In a four-jaw lathe chuck, each jaw is moved by its own screw. Something has to hold that screw in place lengthwise while it turns; that is this part. There are four to a chuck, 480 a year.

Depths count from the chuck's back face.

- The screw lies square to the spindle, its axis 68 mm deep. It is 32 mm in diameter, with a neck 19.8 mm in diameter and 16.2 mm wide.
- A 28 mm hole runs from the back face to the screw's axis, centred on the neck.
- The screw is fitted first, so the part can only come from the back.
- The spindle's flange closes on the back face, and nothing may stand proud of it.

A jaw grips with up to 30 kN, inward or outward, and all of that comes back along the screw. Chips and coolant get in.

The part must enter from behind and still catch a screw that is already in place, so it is a pin with an open fork. The end is hollowed to a half-round of 20 mm, which straddles the 19.8 mm neck.

Two flats thin the fork to 16 mm. That leaves 0.2 mm of play in the neck, enough for the screw to turn freely. The flats start 16.2 mm below the tip, so the full 28 mm shank stops just short of the screw's 32 mm body.

The screw's shoulders bear on about 176 mm² of the fork: 30,000/176 = 170 MPa. The same force bends the flattened section over a lever of 6 mm: 30,000 x 6/1,070 = 170 MPa. Steel C45 carries both.

The pin is turned, its fork milled, and the shank ground 0.03 mm oversize. The press fit holds it in the hole and keeps the fork square to the screw. At 68 mm long it ends flush with the back face.

CAD program (CadQuery, mm):

```python
"""Thrust pin."""

import cadquery as cq

TIGHT = 0.03

JAW_SCREW_Z = 68
THRUST_D = 28
JAW_NECK = 20

# its forked end stands in the neck of the jaw screw
pin = (
    cq.Workplane("XY")
    .circle((THRUST_D + TIGHT) / 2)
    .extrude(JAW_SCREW_Z)
    .faces("<Z or >Z")
    .edges()
    .chamfer(0.5)
)

flats = (
    cq.Workplane("XY", origin=(0, 0, JAW_SCREW_Z - 16.2))
    .pushPoints([(-12, 0), (12, 0)])
    .rect(8, 32)
    .extrude(16.2)
)

neck = (
    cq.Workplane("YZ", origin=(0, 0, JAW_SCREW_Z))
    .circle(JAW_NECK / 2)
    .extrude(THRUST_D / 2, both=True)
)

result = pin.cut(flats).cut(neck)
```
